This part joins the robot's upper body to the actuator that bends it forward, 0 to 30 degrees. Datum: the bending axis is x, z is up, the robot faces -y, and x = 0 is the robot's middle.

- Actuator output: face at x = 38, which is the end of a centring disc 66 mm across and 4 high, sixteen M4 threads on a 56 circle, a 4 mm dowel 2 high at radius 17, straight above the axis and in line with one of the threads, and a 20 mm cable tube through the middle.
- The actuator and its holder fill a radius of 44 round the axis, from x = 34 to -36; at the output end only the centring disc and the cable tube stand out further.
- A second support plate bolts to you at the plane x = -37, above the actuator.
- The spine's foot sits at z = 60, on four M5 at x ±28, y ±20.
- An inertial sensor, 40 x 18, goes on the front with two M3, 32 apart.

Peak torque is 107 N m. Indoors, 40 a year.

The load goes from an output at one side to a spine in the middle, so the part is an L: a side plate and a bar across the top. I mill it from 7075 in four set-ups.

The bar lies between z = 47, which clears the 44 mm radius by 3, and z = 60, where the spine sits. It is 56 deep and ends at x = -37, where three M4 threads take the second support.

The side plate is 8 mm thick over the output, with a 66 mm recess 1.5 deep, and is held by eight M4 screws in counterbores. At 107 N m its 56 mm width is bent with 107,000 / (8 x 56² / 6) = 26 MPa, so stiffness and thread depth set the size, not strength.

A pocket 40 x 40 and 10 deep takes weight out of the bar between the spine's screws. It leaves 8 mm at the front for the sensor's threads.

The model, in FreeCAD:

```python
"""Waist yoke."""

import math
import FreeCAD as App
import Part
from FreeCAD import Vector

WAIST_RISE = 38
LEAD = 0.4
PILOT = 1.5
TUBE_PLAY = 0.5
PITCH = {2: 0.4, 2.5: 0.45, 3: 0.5, 4: 0.7, 5: 0.8, 6: 1, 8: 1.25}
CLEARANCE = {2: 2.2, 2.2: 2.6, 2.5: 2.9, 2.9: 3.4, 3: 3.4, 4: 4.5, 5: 5.5, 6: 6.6, 8: 9}
HEAD = {2: 3.8, 2.2: 4.2, 2.5: 4.5, 2.9: 5.5, 3: 5.5, 4: 7, 5: 8.5, 6: 10, 8: 13}
LENGTHS = (4, 5, 6, 8, 10, 12, 14, 16, 20, 22, 25, 30, 35, 40)
CAP_SPIGOT = 1


class Drive:
    """One size of joint actuator. Its origin is the middle of the output face, and its body lies toward -z."""
    gear = 25  # output face to housing
    out = 66  # output flange, which is the link's pilot
    pcd = 56
    m = 4
    holes = tuple(360 * k / 16 for k in range(16))  # angles of the output threads
    tube = 20
    web = 8.5  # from the reducer to the inside of the housing's front wall
    motor = (70, 51, 40, 10, 3)  # stator outside, stator inside, rotor bore, stack, end winding
    floor = 0.5  # from the housing to the floor of the shield's pocket
    brake = 12
    room = 2.5  # from the brake, or that floor, to the board
    board = 1.6
    cap = 4.4

    housing = web + 1 + 2 * motor[4] + motor[3] + PILOT
    ledge = floor + brake + room
    shield = ledge + board + CAP_SPIGOT
    length = gear + housing + shield + cap


DISC = 72  # outside of the disc on its output
YOKE_W = 56
YOKE_Z = (47, 60)
YOKE_T = 8
SPINE_FLANGE = 8
YOKE_POCKET = (40, -20, 20, 7.5)
X, Y, Z = Vector(1, 0, 0), Vector(0, 1, 0), Vector(0, 0, 1)


def polar(radius, angle):
    return radius * math.cos(math.radians(angle)), radius * math.sin(math.radians(angle))


def blended(x, d, width, top, radius=8.0):
    """A disc and the strip that rises from it as one, with the radius of a cutter in every inside corner."""
    r, half = d / 2, width / 2
    cy = half + radius
    cz = math.sqrt((r + radius) ** 2 - cy ** 2)
    ty, tz = cy * r / (r + radius), cz * r / (r + radius)
    dy, dz = polar(radius, math.degrees(math.atan2(cz, cy)) / 2)
    my, mz = cy - dy, cz - dz
    sides = Part.makePolygon([Vector(x, half, cz), Vector(x, half, top),
                              Vector(x, -half, top), Vector(x, -half, cz)])
    arcs = [
        Part.Arc(Vector(x, -half, cz), Vector(x, -my, mz), Vector(x, -ty, tz)).toShape(),
        Part.Arc(Vector(x, -ty, tz), Vector(x, 0, -r), Vector(x, ty, tz)).toShape(),
        Part.Arc(Vector(x, ty, tz), Vector(x, my, mz), Vector(x, half, cz)).toShape(),
    ]
    return Part.Face(Part.Wire(sides.Edges + arcs))


def holes(places, way, d, z0, z1):
    return [Part.makeCylinder(d / 2, z1 - z0, p + way * z0, way) for p in places]


def seat(place, way, d, mouth, floor):
    """A bore with a lead-in at its mouth."""
    return [Part.makeCone(d / 2 + LEAD, d / 2, LEAD, place + way * mouth, way)] + holes([place], way, d, mouth + LEAD, floor)


def clear(places, way, m, grip, sink):
    """Clearance holes, with their counterbores."""
    return holes(places, way, CLEARANCE[m], -0.5, grip) + holes(places, way, HEAD[m] + 0.6, grip, grip + sink)


def tapped(places, way, m, grip, bite=1.5):
    """Threads, blind with the tap drill running on under them."""
    length = next(n for n in LENGTHS if n >= grip + bite * m - 0.01)
    used = length - grip
    core, thread = m - PITCH[m], used + 1.5 * PITCH[m]
    drilled = thread + 1.6 * PITCH[m]
    tips = [Part.makeCone(core / 2, 0, 0.3 * core, p - way * drilled, way * -1) for p in places]
    return holes(places, way, m, -thread, 0.2) + holes(places, way, core, -drilled, -thread) + tips


def dowel(s):
    """Radius, diameter and height of the dowel in an output."""
    return round((s.tube + s.pcd - HEAD[s.m]) / 4), math.floor(s.m), 2


def output_seat(s, place, plate):
    """Pilot recess, bore, dowel hole and screw holes for an actuator's output; the output tube runs through a lined bore."""
    radius, d, high = dowel(s)
    grip = round(max(n for n in LENGTHS if n <= plate + 0.7 * s.m) - 1.7 * s.m, 1)
    bolts = [place + Vector(0, *polar(s.pcd / 2, a)) for a in s.holes[::2]]
    return (seat(place, X, s.out, -PILOT, 0)
            + holes([place], X, s.tube + TUBE_PLAY, 0, plate)
            + holes([place + Z * radius], X, d + 0.1, 0, high + 0.5)
            + clear(bolts, X, s.m, grip, plate - grip))


def grid(xs, ys, zs):
    return [Vector(x, y, z) for x in xs for y in ys for z in zs]


TRUNK_ON = Vector(WAIST_RISE, 0, 0)
WAIST_CHEEK_X = WAIST_RISE - Drive.length - 1
WAIST_CHEEK_BOLTS = grid([WAIST_CHEEK_X], (-10, 0, 10), [sum(YOKE_Z) / 2])
SPINE_BOLTS = grid((-28, 28), (-20, 20), [YOKE_Z[1]])
IMU_BOLTS = grid((-16, 16), [-YOKE_W / 2], [sum(YOKE_Z) / 2])

inner, outer = WAIST_RISE - PILOT, WAIST_RISE + YOKE_T
plate = blended(inner, DISC, YOKE_W, YOKE_Z[1]).extrude(X * (outer - inner))
bridge = Part.makeBox(outer - WAIST_CHEEK_X, YOKE_W, YOKE_Z[1] - YOKE_Z[0],
                      Vector(WAIST_CHEEK_X, -YOKE_W / 2, YOKE_Z[0]))
yoke = plate.fuse(bridge).removeSplitter()

width, v0, v1, radius = YOKE_POCKET
pocket = Part.makeBox(width, v1 - v0, YOKE_Z[1] - YOKE_Z[0] - 3, Vector(-width / 2, v0, YOKE_Z[0] + 3))
upright = [e for e in pocket.Edges if e.BoundBox.ZLength > 1]
pocket = pocket.makeFillet(radius, upright)

yoke = yoke.cut(output_seat(Drive, TRUNK_ON, YOKE_T))
yoke = yoke.cut(pocket)
yoke = yoke.cut(tapped(WAIST_CHEEK_BOLTS, X * -1, 4, 3.8))
yoke = yoke.cut(tapped(IMU_BOLTS, Y * -1, 3, 3))
yoke = yoke.cut(holes(SPINE_BOLTS, Z, 5, -(YOKE_Z[1] - YOKE_Z[0] + 3), 0.2))

result = yoke.removeSplitter()
Part.show(result)
```
